The box holds three AAA cells in series in the back of a walking toy; 60,000 a year. IEC 62115 applies.

Datum: the middle of the opening in the back, x across, y up, z outwards from the outer face.

- Opening: 36.6 × 58.6 mm. Ribs behind the torso's wall can hold an edge 1.5 mm thick.
- Some leads begin 15 mm behind the face, and the gearbox 17 mm.
- Cells: up to 10.5 × 44.5 mm, upright, the middle one reversed.
- Contacts of 0.3 mm sheet, 8.6 mm high: two 19.7 mm wide that link neighbours, two 8.8 mm wide with 3.2 mm solder tails to the inside. Three carry springs of 0.4 mm wire, 8 mm long when free and 4 mm behind a usual cell of 44.3 mm.
- Door: 34.1 × 56.1 mm and 1.7 mm thick, flush. Two tabs at its foot, 7.4 × 1.9 mm, sit at x ±10.9 and reach 2.6 mm past its edge, behind the torso's wall. At (0, 25.1) it has an M2 × 8 screw with a 4 mm clip under it, and a pad 6.6 mm wide and 2.9 mm deep.
- The screw needs a steel nut, 3.82 to 4 mm across flats. Ribs in the torso, 8.9 mm behind the face, stand behind it.

Three cells at 10.9 mm pitch need 32.3 mm, so the bay is 33 mm wide. Its length is 44.3 + 4 + 2 × 0.3 = 48.9 mm for cell, spring and two contacts. The longest cell, 44.5 mm, presses its spring to 3.8 mm, which leaves room for up to seven coils: with unground ends they close to at most (7 + 1.5) × 0.4 = 3.4 mm. With 12.6 mm of depth and a 1.6 mm floor the box ends 14.2 mm behind the face, clear of leads and gearbox.

It is injection moulded in ABS and drawn along the cells' way in.

- **Contacts** slide down behind small lips and press between ribs, so they need no screws. The lips stay outside the cells' ends, where they can't keep a short tip off its contact. Slots in the floor pass the two solder tails.
- **Rim:** a step 1.7 mm deep seats the door flush with 0.15 mm round it. A wider edge behind the opening lies against the torso's wall.
- **Door fixing:** two slots at the foot let the tabs through behind the torso's wall, which holds them. At the top a boss takes the nut from behind in a hexagon of 3.92 mm, with room above it for pad and clip. A nut of 4 mm is a light press; the smallest, 3.82 mm, is 0.1 mm loose, and only the torso's ribs keep it in.
- **Marks:** a bay without them would miss IEC 62115, which asks for the cells' shape, polarity and voltage in the compartment. A cell put in backwards can be charged by the other two and leak. So the floor has under each cell its shape at nine tenths of full size, + and − and "1.5 V", sunk 0.3 mm, which leaves 1.3 mm of floor. The + is at the top for the outer cells and at the foot for the middle one.

The part in CadQuery (millimetres):

```python
"""Battery box. z points out of the robot's back. The bay takes three IEC R03 cells."""

import math
import cadquery as cq

WALL, PIN_DRAFT = 1.6, 0.6
SNUG = 0.1
PLAY = 0.25
CELL_L = 44.3
CELL_PITCH = 10.9
CELL_SPRING_L = 4
CONTACT_T = 0.3
CONTACT_W = 8.8
CONTACT_TAIL_W = 3.2
BAY_W = 16.5
BAY_DEEP = 12.6
BAY_OUT = (18.2, 29.2)
BAY_FOOT = -27.4
BAY_ENDS = (BAY_FOOT, BAY_FOOT + CELL_L + CELL_SPRING_L + 2 * CONTACT_T)
DOOR_TABS = (-CELL_PITCH, CELL_PITCH)
DOOR_TAB_W = 7.4
BAY_SCREW, BAY_SCREW_SEAT, BAY_SCREW_FLOOR, BAY_SCREW_PAD = (0, 25.1), 1.7, 1.2, 3.3  # place; depth of the head's seat; the door under it; half width of that pad
CAPTIVE_D = 2
CLIP_D = 4
CLIP_T = 0.4
NUT_AF, NUT_T, NUT_DEEP, NUT_PRESS = 4, 1.6, 8.8, 0.08  # NUT_DEEP: from the door's face to the nut's back
MARK_W, MARK_DEEP = 0.7, 0.3
# Lines of a cell's marks, from the middle of its place: across it, and along it toward its +
CELL_MARKS = [*([(0, -19.65), (s * 4.3, -19.65), (s * 4.3, 18.55), (s * 1.3, 18.55), (s * 1.3, 19.65), (0, 19.65)] for s in (-1, 1)),  # its shape, at nine tenths of full size
              [(-2, 14.5), (2, 14.5)], [(0, 12.5), (0, 16.5)], [(-2, -15), (2, -15)],  # + and -
              [(-0.5, -5.4), (-1.5, -4.4), (2.35, -4.4)], [(2.35, -3.1), (1.65, -3.1)],  # "1.5 V", which reads toward the +
              [(-2, 0.6), (-2, -1.6), (-0.2, -1.6), (-0.2, 0.6), (2, 0.6), (2, -1.6)], [(-2.2, 2.4), (1.4, 3.9), (-2.2, 5.4)]]


def bore(at, d, low, high):
    return cq.Workplane("XY", origin=(*at, low)).circle(d / 2).extrude(high - low)


def prism(x0, x1, y0, y1, low, high, radius=0):
    """A block without draft, its upright edges rounded."""
    body = cq.Workplane("XY").box(x1 - x0, y1 - y0, high - low, centered=False).translate((x0, y0, low))
    return body.edges("|Z").fillet(radius) if radius else body


def rib(x0, x1, y0, y1, tip, root, radius=0):
    """A rib, or a blade of the mould, with the given outline at its tip and draft towards its root."""
    grow = (root - tip) * math.tan(math.radians(PIN_DRAFT))
    section = cq.Sketch().rect(x1 - x0 + 2 * grow, y1 - y0 + 2 * grow)
    if radius:
        section = section.vertices().fillet(radius + grow)
    return (cq.Workplane("XY", origin=((x0 + x1) / 2, (y0 + y1) / 2, root))
            .placeSketch(section).extrude(tip - root, taper=PIN_DRAFT))


def stroke(path, width):
    """The outline of a band along a line."""
    points = [cq.Vector(*p) for p in path]
    ways = [(b - a).normalized() for a, b in zip(points, points[1:])]
    sides = [cq.Vector(-(u + v).y, (u + v).x) * (width / 2 / (1 + u.dot(v))) for u, v in zip(ways[:1] + ways, ways + ways[-1:])]
    return [(p.x, p.y) for p in [*(p + s for p, s in zip(points, sides)), *(p - s for p, s in zip(points[::-1], sides[::-1]))]]


def contact_places():
    """Middle, end of the bay (1 above, -1 below) and width of each contact: two links, then the plus and the minus terminal."""
    return [(-CELL_PITCH / 2, -1, CONTACT_W + CELL_PITCH), (CELL_PITCH / 2, 1, CONTACT_W + CELL_PITCH), (-CELL_PITCH, 1, CONTACT_W), (CELL_PITCH, -1, CONTACT_W)]


(w, h), deck, floor, tail = BAY_OUT, -WALL - SNUG, -BAY_SCREW_SEAT - BAY_SCREW_FLOOR, CONTACT_TAIL_W / 2 + 0.2
lip = [(-0.03, -0.5), (1.4, -0.5), (1.4, 1.4), (-0.7, 1.4), (-0.7, CONTACT_T), (-0.03, CONTACT_T)]  # from a contact's edge, and from the bay's end

bay = (
    rib(-w + 0.25, w - 0.25, BAY_ENDS[0] - 1.4, BAY_ENDS[1] + 1.4, -BAY_DEEP - WALL, deck - 0.5, 1)
    .union(prism(-w - 1.1, w + 1.1, -h, h, deck - 1.5, deck, 1))
    .union(prism(-w, w, -h, h, deck, 0, 1))
    .union(rib(-BAY_SCREW_PAD - 1.5, BAY_SCREW_PAD + 1.5, BAY_ENDS[1], h - 0.2, -NUT_DEEP, deck - 0.5, 0.8))  # the nut's boss
    .cut(prism(-w + 1, w - 1, -h + 1, h - 1, deck, 1, 0.5))
    .cut(rib(-BAY_W, BAY_W, *BAY_ENDS, -BAY_DEEP, 0, 0.3))
)

# room for the door's pad and for the clip under it
nut = (cq.Workplane("XY", origin=(*BAY_SCREW, -NUT_DEEP - 0.01))
       .polygon(6, 2 * (NUT_AF - NUT_PRESS) / math.sqrt(3)).extrude(NUT_T + 0.01))
bay = (
    bay.cut(prism(-BAY_SCREW_PAD - PLAY, BAY_SCREW_PAD + PLAY, BAY_ENDS[1] - 1, h - 1, floor, 0))
    .cut(bore(BAY_SCREW, CLIP_D + 0.6, floor - CLIP_T - 0.3, 0))
    .cut(bore(BAY_SCREW, CAPTIVE_D + 0.3, -NUT_DEEP - 1, 0))
    .cut(nut)
)

for x, end, wide in contact_places():  # a rib with a lip on each edge of each contact
    for s in (-1, 1):
        points = [(x + s * (wide / 2 + u), BAY_ENDS[end > 0] - end * v) for u, v in lip]
        bay = bay.union(cq.Workplane("XY", origin=(0, 0, -BAY_DEEP - 0.5)).polyline(points).close().extrude(3.5))

for k in (-1, 0, 1):  # the lips stay outside the cell, so that the shortest tip still reaches its contact
    room = (cq.Workplane("XZ", origin=(k * CELL_PITCH, BAY_ENDS[1] - CONTACT_T, -BAY_DEEP))
            .polyline([(-3.3, 0.6), (3.3, 0.6), (5, 3.2), (-5, 3.2)]).close().extrude(CELL_L + CELL_SPRING_L))
    bay = bay.cut(room)

marks = cq.Workplane("XY")
for path in CELL_MARKS:
    marks = marks.add(cq.Workplane("XY").polyline(stroke(path, MARK_W)).close().extrude(MARK_DEEP + 0.5))
marks = marks.combine()
for k in (-1, 0, 1):  # each cell's marks in the floor, the middle one's turned round
    turned = marks.rotate((0, 0, 0), (0, 0, 1), 0 if k else 180)
    bay = bay.cut(turned.translate((k * CELL_PITCH, sum(BAY_ENDS) / 2, -BAY_DEEP - MARK_DEEP)))

for x, end, _ in contact_places()[2:]:  # slots for the solder tails
    y0, y1 = sorted((BAY_ENDS[end > 0] - end * 1.1, BAY_ENDS[end > 0] - end * 0.001))
    bay = bay.cut(prism(x - tail, x + tail, y0, y1, -20, -BAY_DEEP + 0.5))

for x in DOOR_TABS:
    bay = bay.cut(rib(x - DOOR_TAB_W / 2 - 0.2, x + DOOR_TAB_W / 2 + 0.2, -h - 1, BAY_ENDS[0] + 0.5, -4.6, 1))

result = bay
```
